Just before an ion beam reaches the wafers, two plasma guns flood it with electrons from left and right. This housing holds them and forms part of the vacuum wall. It fills the 180 mm between an aluminium chamber wall and an aluminium tube of 150 mm bore and 166 mm outside, both welded to it on the beam's axis. A graphite sleeve, 149.8 mm in diameter and 180 mm long, slides in from one end. At half length, KF40 stubs of 44.5 mm outside and 40 mm bore are welded to it horizontally on both sides, their ends 100 mm from the axis; each holds a 1.9 kg gun with a 30 mm nose. The air outside is at normal pressure. Twelve are needed a year.

The guns must face each other squarely across the beam, so the stubs need flat seats at a known distance. A square block gives them directly: 200 × 200 mm, 180 mm long. A round tube would need saddle-shaped cuts and a jig for each stub.

It is milled from 6061, which welds to its aluminium neighbours. A 150 mm bore runs through for the graphite sleeve, with 0.2 mm of play, and a 40 mm bore crosses it in one pass. The flat seats do not centre the stubs, so both are held on one close-fitting rod through this bore while they are tacked; then both guns share one axis.

At the thinnest place the wall is 25 mm. Air presses on the outside, over half the width of 200 mm for each wall, and stresses it by only 0.1 × 100/25 = 0.4 MPa. The thickness comes from the square shape, and it gives the stubs a stiff base that moves little in welding. The long edges are rounded to 12 mm.

CAD program (build123d, mm):

```python
"""Shower housing."""

from functools import cache
from math import hypot
from build123d import *

def both(half, middle=0):
    return (middle - half, middle + half)


ISO_F = {160: (225, 153, 150, 200, 8), 250: (335, 261, 250, 310, 12)}  # ISO 1609: outside, recess, bore, bolt circle, bolts M10
KF = {25: (40, 26.2, 28, 24), 40: (55, 41.2, 44.5, 40)}  # ISO 2861: outside, recess, tube, bore
SHOWER_W = 200
SHOWER_L = 180
CUT = Mode.SUBTRACT
RIGHT = (1, 0, 0)
BACK = (0, 1, 0)
UP = (0, 0, 1)
ALONG = {"x": RIGHT, "y": BACK, "z": UP}
CENTRE = [(0, 0)]


def across(axis, level):
    return {"x": Plane.YZ.offset(level), "y": Plane.XZ.offset(-level), "z": Plane.XY.offset(level)}[axis]


def rounded(wide, high, radius, at=(0, 0)):
    return [(at[0] + a * wide / 2, at[1] + b * high / 2, radius) for a, b in ((-1, -1), (1, -1), (1, 1), (-1, 1))]


def outline(points):
    """A sketch through corners (u, v) or (u, v, radius)."""
    with BuildSketch() as sketch:
        Polygon(*[p[:2] for p in points], align=None)
        for radius in sorted({p[2] for p in points if len(p) > 2 and p[2]}):
            fillet([v for v in sketch.vertices() if any(p[2:] == (radius,) and hypot(v.X - p[0], v.Y - p[1]) < 1e-4 for p in points)], radius)
    return sketch.sketch


def prism(points, start, end, axis="z", mode=Mode.ADD):
    extrude(across(axis, start) * outline(points), end - start, dir=ALONG[axis], mode=mode)


def boss(diameter, start, end, at=CENTRE, axis="z", mode=Mode.ADD, bore=0):
    with BuildSketch() as sketch:
        with Locations(*at):
            Circle(diameter / 2)
            if bore:
                Circle(bore / 2, mode=CUT)
    extrude(across(axis, start) * sketch.sketch, end - start, dir=ALONG[axis], mode=mode)


def holes(diameter, start, end, at=CENTRE, axis="z"):
    boss(diameter, start, end, at, axis, CUT)


@cache
def make_shower_housing():
    with BuildPart() as p:
        prism(rounded(SHOWER_W, SHOWER_W, 12), *both(SHOWER_L / 2), "y")
        holes(ISO_F[160][2], *both(SHOWER_L / 2), axis="y")
        holes(KF[40][3], *both(SHOWER_W / 2), axis="x")
    return p.part


result = make_shower_housing()
```
